The cooler of a brush-clearing machine draws its air through a window in a steel door. Design the screen that keeps leaves and 10 mm twigs off the cooler's fins.

The window is 540 mm wide and 480 mm high with 30 mm corner radii. The screen is bonded to the door's inside face, which is flat for at least 40 mm all round the window. The cooler's core begins 75 mm behind that face.

At least 40% of the window must stay open to the air. The fan reverses to blow the chaff off, so nothing should hook it. Expect rain, vibration and a brush now and then. 60 a year.

Air and twigs pull opposite ways here. Slots 8 mm wide stop a 10 mm twig, and at 50 mm long they pass far more air than round holes of that width. Set at 13 by 57 mm, 42 columns of 7 make 294 slots, or 117,600 mm². That is 45% of the window. The bars between are 5 mm wide, and upright slots let the reversed air push leaves off.

The sheet is 1 mm DC01, flat, and laps the window by 7 mm all round for the adhesive. The outer slots come within 6.5 mm of the sheet's side edges, so the bond keeps nearly its full width there. The corner radius grows to 37 mm to keep the lap even.

One laser program cuts slots and outline together, which suits 60 a year without a punching tool. Powder coat keeps out rust.

The part in CadQuery (millimetres):

```python
"""Door screen."""

import cadquery as cq

DOOR_WINDOW = [(-270, 450, 30), (270, 450, 30), (270, 930, 30), (-270, 930, 30)]
SCREEN_T = 1
SCREEN_LAP = 7

mesh = (8, 50)
pitch = (13, 57)
counts = (42, 7)

(left, bottom, radius), (right, top, _) = DOOR_WINDOW[0], DOOR_WINDOW[2]
centre = ((left + right) / 2, (bottom + top) / 2, 0)

cells = (
    cq.Workplane("XY", origin=centre)
    .rarray(*pitch, *counts)
    .rect(*mesh)
    .extrude(SCREEN_T, both=True)
)
screen = (
    cq.Workplane("XY", origin=centre)
    .box(right - left + 2 * SCREEN_LAP, top - bottom + 2 * SCREEN_LAP, SCREEN_T)
    .edges("|Z")
    .fillet(radius + SCREEN_LAP)
    .cut(cells)
)

result = screen
```
